- Outer half of a toy robot's right arm, shoulder to fist. 100,000 a year.
- Datum: shoulder axis at the joint of both halves; (x forward, z up), outward positive.
- Inner half: screw sockets 4.8 wide, floors at -1.9, at (3, -29.5), (11.3, -9.2), (-11.3, -9.2); a flat face with a screw hole, also at -1.9, at (45.5, -26.8). Pegs 2.4 x 3 at (-4.6, -22), (14.2, -21.6), (14.2, -35.1), (14.7, 2.1), (-6.3, 12.1).
- Shoulder lens on the axis: 20.8 across; flange 22.6 x 1.2, outer face at 8.7, with a 2.2 notch at the rear.
- Pistol grip: 3.6 thick, x 39.6 to 56.8, z down to -31. Above z -20 it is 5.2 thick at x 39.6 to 46.8 and 54.8 to 56.8. Cross hole 5.0 at (45.5, -26.8). Trigger recess in the 6.4 thick body above: z -17.5 to -11.3, x from 47.1 to 54.5 at the bottom and to 52.9 at the top.
- Shoulder fin: 17.4 above the axis, while the arm swings from -23° to +50°.
- Load: 70 N sideways at (82, -7.2).

The sideways pull twists the upper arm with about 70 N x 79 mm = 5.5 N m. Only a closed tube takes that in thin walls, so this shell must not slide along its mate. Five holes of about 2.5 take the pegs, and four bosses of 4.6 reach 1.9 across the joint, three of them into the sockets. The screws bite in these bosses. The seam should still be tried with the full load.

ABS gives the toughness, and a mould parted on the joint forms everything in one draw. Walls are 1.5, but only about 0.7 is left between the lens's pocket and the bevel at the upper rear. A rib from forearm to shoulder continues the upper arm's front wall, where the outline steps.

The lens shows through a 21.0 opening, with its flange in a 22.8 pocket. A 2.0 rib at the rear enters the notch and stops it turning.

In the fist, three upright ribs and one cross rib stand 0.1 off the grip. The fourth boss passes through the grip's hole and pins the pistol.

CAD program (CadQuery, mm):

```python
"""Right outer arm, about the shoulder axis. Outward is -Y."""

import math
import cadquery as cq

WALL = 1.5
THIN = 1.2  # wall of small pieces and ribs
DRAFT = 1.0
RIB_DRAFT = 0.6
PLAY = 0.1
SCREW_LONG = 8
TIP_ROOM = 0.6
PILOT_D = 1.75
BOSS_D = 4.6
ARM_OUT = 10.2
PAULDRON = [(-14.8, -17.2), (18.5, -15.3), (17.6, 2.7), (7, 14.8), (-7.8, 14.8), (-16.3, -1)]
PAULDRON_CAP = [(-6.5, 13.6), (6.5, 13.6), (5.5, 16), (-5.5, 16)]
ELBOW, ELBOW_R, ELBOW_RINGS = (3, -29.5), 10.2, (7.8, 4.4, 3)
ELBOW_GUARD = (11.6, 5.5, [(-10, -26), (-10, -43), (9.5, -43), (7, -37)])  # radius, half width, and the corner that it covers
UPPER_ARM = [(-7, -29.5), (13.5, -29.5), (14, -11), (-7.8, -11)]
FOREARM = [(3, -38.6), (40, -36), (38.8, -16.8), (32, -17.2), (3, -19.8)]
FOREARM_RIB, FOREARM_RIB_W = [(18.5, -18.9), (37, -17.4), (35.8, -15.9), (19.5, -17.2)], 4.2
FOREARM_PANEL = [(12, -35.2), (21.5, -34), (35.3, -31.6), (34.3, -22.6), (12, -22.4)]
PANEL_SLOTS = [-25.7, -29.3, -32.8]
FIST = [(34, -33.6), (58.5, -33.4), (58.5, -17.6), (34, -17.6)]
FIST_W, FINGER_PITCH, FINGER_FROM, FINGER_TO = 6, 4, 52, 60.8
HAND_PLATE = [(43.5, -29.3), (51.5, -28.8), (51.5, -22.3), (43.5, -22.6)]
TRIGGER = [(47.2, -19), (54.8, -19), (52.8, -11.4), (47.2, -11.4)]
FIST_SCREW = (45.5, -26.8)
FIST_RIBS = (40.4, 51, 56.6)  # they stand PLAY off the pistol's grip, and steady it
ARM_SCREWS = [ELBOW, (11.3, -9.2), (-11.3, -9.2)]
ARM_PEGS = [(-4.6, -22), (14.2, -21.6), (14.2, -35.1), (14.7, 2.1), (-6.3, 12.1)]  # they key the seam, so that both shells twist as one tube
ARM_PEG = (2.4, 3)
PEG_BOSS = 4.4
ARM_SCREW_SEAT = -3.4
ARM_SPINE = (11, 12.8, -39, -9.2)  # a rib that carries the upper arm's front wall on into forearm and pauldron
LAMP_R = 10.4
LAMP_FLANGE = 11.3
LAMP_KEY = 2  # a rib in the arm, which enters a notch in the flange and keeps the dome from turning
PISTOL_W = 3.2
GRIP_W = 1.8
GRIP_NECKS, GRIP_NECK_LOW, GRIP_NECK_W = [(39.6, 46.8), (54.8, 56.8)], -20, 2.6  # the stout parts that pass the fist's wall


def lean(height, draft):
    return abs(height) * math.tan(math.radians(draft))


def oblong(x0, x1, z0, z1):
    return [(x0, z0), (x1, z0), (x1, z1), (x0, z1)]


def shrunk(points, by):
    """The outline with every side moved inward."""
    corners = [cq.Vector(x, y, 0) for x, y in points]
    sides = list(zip(corners, corners[1:] + corners[:1]))
    turn = math.copysign(1, sum(a.cross(b).z for a, b in sides))
    normals = [cq.Vector(0, 0, turn).cross(b - a).normalized() for a, b in sides]
    moved = [p + (m + n) * (by / (1 + m.dot(n))) for p, m, n in zip(corners, normals[-1:] + normals, normals)]
    return [(p.x, p.y) for p in moved]


def stack(*levels):
    """A ruled loft through (height, outline) levels; height runs outward."""
    wires = [cq.Wire.makePolygon([cq.Vector(x, -h, z) for x, z in points], close=True) for h, points in levels]
    return cq.Solid.makeLoft(wires, True)


def pad(points, root, tip, draft=DRAFT):
    """The outline at its root, narrowing toward its tip."""
    return stack((root, points), (tip, shrunk(points, lean(tip - root, draft))))


def rib(points, tip, root, draft=RIB_DRAFT):
    """The outline at its tip, widening toward its root."""
    return pad(points, tip, root, -draft)


def bevelled(points, height, bevel, inset=0):
    """A drafted pad whose top edge is bevelled by (across, down); with an inset, the room inside it."""
    outline = shrunk(points, inset)
    knee = height - (bevel[1] + inset / 2)
    side = lean(knee, DRAFT)
    top = shrunk(outline, side + bevel[0] * (1 - inset / 2 / bevel[1]))
    return stack((0, outline), (knee, shrunk(outline, side)), (height - inset, top))


def turned(at, profile):
    """A body of revolution about an axis along Y, from its closed (radius, height) profile."""
    return (
        cq.Workplane("XY", origin=(at[0], 0, at[1]))
        .polyline([(r, -h) for r, h in profile])
        .close()
        .revolve(360, (0, 0), (0, 1))
        .val()
    )


def post(at, d, tip, root, draft=RIB_DRAFT):
    """A round post of diameter d at its tip."""
    return turned(at, [(0, tip), (d / 2, tip), (d / 2 + lean(root - tip, draft), root), (0, root)])


def pilot(at, mouth, end, d=PILOT_D):
    """The hole in which a screw forms its thread, with a lead-in at its mouth."""
    r = d / 2 + lean(end - mouth, RIB_DRAFT)
    return turned(at, [(0, mouth - 1), (r + 0.3, mouth - 1), (r + 0.3, mouth), (r, mouth + 0.4), (d / 2, end), (0, end)])


def group(*shapes):
    """Several bodies on one stack, to be joined or cut together."""
    return cq.Workplane("XY").newObject(shapes)


def arm_skin(inset=0):
    """The outer form of the shell; with an inset, the room inside it."""
    slim = ARM_OUT - 1
    r = ELBOW_R - inset
    elbow = [(0, 0), (r, 0), (r - 0.15, ARM_OUT - (3.4 + inset / 2)), (r - 1.6, slim - (inset + 0.4)), (0, slim - (inset + 0.4))]
    return (
        group(bevelled(PAULDRON, ARM_OUT, (2.7, 3), inset))
        .union(group(bevelled(UPPER_ARM, ARM_OUT - 2.2, (1, 1.4), inset)))
        .union(group(bevelled(FOREARM, slim, (2, 2.4), inset)))
        .union(group(turned(ELBOW, elbow)))
        .union(group(bevelled(FIST, FIST_W, (1.2, 1.5), inset)))
    )


def fingers():
    def bar(z, tip, half):
        back = FINGER_FROM - half / 2
        return [(back, z - half), (tip - 1, z - half), (tip, z - half / 2), (tip, z + half / 2), (tip - 1, z + half), (back, z + half)]

    parts = []
    for k in range(4):
        z = FIST[2][1] - (k + 0.5) * FINGER_PITCH + 0.05
        parts.append(stack(
            (0, bar(z, FINGER_TO, 1.9)),
            (FIST_W - 2.4, bar(z, FINGER_TO - 0.4, 1.8)),
            (FIST_W - 0.2, bar(z, FINGER_TO - 1.3, 1.7)),
            (FIST_W + 0.7, bar(z, FINGER_TO - 2.8, 1.1)),
        ))
    return parts


def pauldron_bands():
    """The ribbed band down the front of the pauldron, and the cap on top."""
    (x0, z0), (x1, z1), (x2, z2) = PAULDRON[1:4]
    band = [(x0 - 1, z0 + 0.3), (x0 + 0.6, z0 + 0.3), (x1 + 0.6, z1 + 0.25), (x2 + 1.6, z2 - 0.9), (x2 + 0.2, z2 - 1.8), (x1 - 1, z1 - 0.4)]
    parts = [pad(band, 0, 4.6, 1.5), pad(PAULDRON_CAP, 0, 5.5, 3)]
    for (ax, az), (bx, bz) in (((x0 + 0.4, z0 + 3), (x1 + 0.7, z1 - 3)), ((x1 - 1.3, z1 + 2.3), (x2 + 3.1, z2 - 2.7))):
        out = cq.Vector(bz - az, ax - bx, 0).normalized()
        parts.append(pad([(ax - out.x, az - out.y), (ax + out.x * 0.6, az + out.y * 0.6), (bx + out.x * 0.6, bz + out.y * 0.6), (bx - out.x, bz - out.y)], 0, 1.7, 3))
    return parts


def arm_trim():
    face = ARM_OUT - 1
    parts = [*fingers(), *pauldron_bands(), pad(TRIGGER, 0, PISTOL_W - 0.1, 3), pad(FOREARM_RIB, 0, FOREARM_RIB_W, 3)]
    r, half, corner = ELBOW_GUARD
    parts.append(post(ELBOW, 2 * r, 0, half, -2).intersect(pad(corner, 0, half + 1, 2)))
    ring, groove, button = ELBOW_RINGS
    parts.append(turned(ELBOW, [(0, face - 1), (ring, face - 1), (ring - 0.2, face + 0.7), (ring - 0.9, face + 1.2), (groove + 0.5, face + 1.2), (groove, face + 0.3), (button + 0.3, face + 0.3), (button - 0.4, face + 1.3), (0, face + 1.5)]))
    # the panel slopes down toward the wrist
    slope = cq.Plane(origin=(FOREARM_PANEL[3][0] - 4, -(face + 1.3), 0), xDir=(0, 0, 1), normal=(1, -4, 0))
    above = cq.Workplane(slope).rect(120, 120).extrude(20)
    parts.append(pad(FOREARM_PANEL, face - 1, face + 1.3, 10).cut(above.val()))
    parts.append(pad(shrunk(HAND_PLATE, -0.5), FIST_W - 0.5, FIST_W + 0.7, 25))
    return parts


def grip_slot():
    """The grip's way behind the trigger finger, and through the top of the fist."""
    top = FIST[2][1]
    necks = [pad(oblong(x0 - 0.15, x1 + 0.15, GRIP_NECK_LOW - 0.2, top + 1), -1, GRIP_NECK_W + PLAY, 0) for x0, x1 in GRIP_NECKS]
    return [*necks, pad(oblong(GRIP_NECKS[0][1], GRIP_NECKS[1][0] + 0.5, GRIP_NECK_LOW, TRIGGER[2][1] + 1), -1, GRIP_W + PLAY, 0)]


def fist_ribs():
    tip, root, z = GRIP_W + PLAY, FIST_W, FIST_SCREW[1]
    upright = [rib(oblong(x - THIN / 2, x + THIN / 2, FIST[0][1], FIST[2][1]), tip, root) for x in FIST_RIBS]
    return [*upright, rib(oblong(FIST_RIBS[0], FIST_RIBS[-1], z - THIN / 2, z + THIN / 2), tip, root)]


def outer_arm():
    tip, face = ARM_SCREW_SEAT + WALL, ARM_OUT - 1
    bosses, (x, z) = [*ARM_SCREWS, FIST_SCREW], ARM_SCREWS[-1]
    room = (
        arm_skin(WALL)
        .union(group(post((0, 0), 2 * (LAMP_FLANGE + PLAY), ARM_OUT - WALL, 3)))
        .cut(group(*[post(at, BOSS_D + 2 * PLAY, 0, ARM_OUT) for at in bosses], rib(oblong(*ARM_SPINE), 0, ARM_OUT), *fist_ribs()))
        .cut(group(rib(oblong(PAULDRON[-1][0], -LAMP_R - 2 * PLAY, -LAMP_KEY / 2, LAMP_KEY / 2), ARM_OUT - WALL - THIN, ARM_OUT)))
        .cut(group(*[post(at, PEG_BOSS, 0, ARM_OUT) for at in ARM_PEGS], rib(oblong(PAULDRON[-1][0], x, z - WALL, z + WALL), 0, ARM_OUT)))
    )
    slots = [pad(oblong(FOREARM_PANEL[0][0] + 0.8, FOREARM_PANEL[1][0] - 1, slot - 0.7, slot + 0.7), face + 1.5, face + 0.3, 10) for slot in PANEL_SLOTS]
    pilots = [pilot(at, tip, ARM_SCREW_SEAT + SCREW_LONG + TIP_ROOM if at == FIST_SCREW else ARM_OUT - 1.8) for at in bosses]
    return (
        arm_skin()
        .union(group(*arm_trim()))
        .cut(group(room.val(), *grip_slot(), post((0, 0), 2 * (LAMP_R + PLAY), ARM_OUT + 1, ARM_OUT - 2, 0)))
        .union(group(*[post(at, BOSS_D, tip, 0) for at in bosses]))
        .cut(group(*slots))
        .cut(group(pad(shrunk(HAND_PLATE, 0.7), FIST_W + 0.9, FIST_W + 0.3, 25)))
        .cut(group(*pilots))
        .cut(group(*[post(at, ARM_PEG[0] + PLAY, 2 * ARM_PEG[1], -1) for at in ARM_PEGS]))
    )


result = outer_arm()
```
